The robot's parking legs and anti-tip rollers sit on two removable bows, one at the front and one at the rear. This part receives a bow's tube end at each of its own two ends; one part runs along each side of the chassis, which is a mild steel weldment.

Datum: the part's middle, on its axis. It lies in half-round notches in the top edges of two chassis walls, 150 mm each way, and the chassis's tray is welded on top of it. The bow tubes are 22 mm across, end 215 mm from the middle, and have an M6 thread facing up at 240 mm. The hull's skin stops anything beyond 290 mm. A seated bow must not rattle.

Worst load, when the robot tips forward onto its rollers: 1.91 kN up and 0.58 kN toward the chassis, acting 364 mm from the middle and 222 mm below the axis. It works outdoors. 80 a year.

One straight tube across both walls serves front and rear, so it is sawn from stock and welded in. The worst section is at the wall, where the load bends it with 1,910 × 0.214 − 580 × 0.222 = 280 N m. A 28 × 2.5 mm tube has a section modulus of 1,174 mm³, which gives 238 MPa. Mild steel S235 would yield; S355 holds.

The 23 mm bore leaves 1 mm of play round the 22 mm bow tube, enough for it to slide in after welding and coating. The M6 screw then draws the tube up against the top of the bore, which takes out the rattle. For that screw each end has a 7 mm hole, through the top wall only, at 240 mm.

At 556 mm long, the part overlaps each bow by 63 mm and stays 12 mm short of the skin's limit.

The part in FreeCAD (millimetres):

```python
"""Socket. Takes a tube of the front bow at one end and of the rear bow at the other. z runs along it, toward the front; y points up."""

import FreeCAD as App
import Part
from FreeCAD import Vector

SOCKET_D = 28
SOCKET_WALL = 2.5
SOCKET_HALF = 278
SOCKET_SCREW_Y = 240
SIDES = (1, -1)

base = Vector(0, 0, -SOCKET_HALF)
socket = Part.makeCylinder(SOCKET_D / 2, 2 * SOCKET_HALF, base)
socket = socket.cut(Part.makeCylinder(SOCKET_D / 2 - SOCKET_WALL, 2 * SOCKET_HALF, base))

# Screw holes, from the axis out through the upper wall
for s in SIDES:
    socket = socket.cut(Part.makeCylinder(7 / 2, SOCKET_D, Vector(0, 0, s * SOCKET_SCREW_Y), Vector(0, 1, 0)))

result = socket
Part.show(result)
```
